The moving frame of a lifting mast has two upright channel rails. Their lower ends need a cross-tie. Datum: x rearward from the truck's nose, y from its centre, z from the floor, with the mast down.

- Rail front faces: x 445, y 130 to 170 on each side, from z 84 upward. They are weldable steel.
- A guide roller on each rail, centred at x 495, z 116, takes up to 3.7 kN sideways.
- The frame rises 1,455 mm past fixed parts: a plate whose rear edge is at x 429, and round ram bodies up to 60 mm in diameter, centred at x 412, y ±175.
- A fixed sensor below reaches z 88, under the tie's path.
- The carriage runs behind x 445, so keep that space free.
- The top of the tie may reach z 250.
- Yearly need: 300.

Only the strip between x 429 and 445 is free, so the tie is a flat plate lapped onto the rails' front faces. I make it 12 mm thick in S355, which leaves 4 mm to the fixed plate as the mast rises.

It is 292 mm long and overlaps each rail by 16 mm for the welds. Going wider would bring its ends toward the ram bodies. As drawn, the corner passes a 60 mm body at about 6 mm.

The height is 120 mm, from z 94 to 214. The lower edge clears the sensor by 6 mm, and the guide rollers' height lies within the plate. Depth matters more than area: 3.7 kN over 12 × 120 mm is under 3 MPa, but a deep plate keeps the rails square when one is pushed sideways. The thickness has work to do too. The rollers push 56 mm behind the middle of the plate's thickness, which bends it flatwise by up to 3.7 kN × 56 mm = 207 N m. With a section modulus of 120 × 12² / 6 = 2,880 mm³ that is 72 MPa, far below the 355 MPa at which S355 yields.

A laser-cut rectangle with 4 mm corners needs no further work.

CAD program (build123d, mm):

```python
"""Foot tie, drawn flat: x here is the truck's y, y is the height over the floor, and z runs rearward from the tie's front face at the truck's x 433."""

from build123d import *

INNER_Z = 84
BEAM_T = 12
Z = Vector(0, 0, 1)


def outline(*corners):
    """A sketch through corners (x, y) or (x, y, radius)."""
    with BuildSketch() as sketch:
        Polygon(*[corner[:2] for corner in corners], align=None)
        for x, y, *radius in corners:
            if radius and radius[0]:
                fillet(sketch.vertices().sort_by_distance((x, y, 0))[0], radius[0])
    return sketch.sketch


def block(x0, x1, y0, y1, z0, z1, radius=0, mode=Mode.ADD):
    """A pad or pocket between two corners, its upright edges rounded."""
    sketch = outline((x0, y0, radius), (x1, y0, radius), (x1, y1, radius), (x0, y1, radius))
    extrude(Plane.XY.offset(z0) * sketch, z1 - z0, dir=Z, mode=mode)


with BuildPart() as tie:
    block(-146, 146, INNER_Z + 10, INNER_Z + 130, 0, BEAM_T, 4)

result = tie.part
```
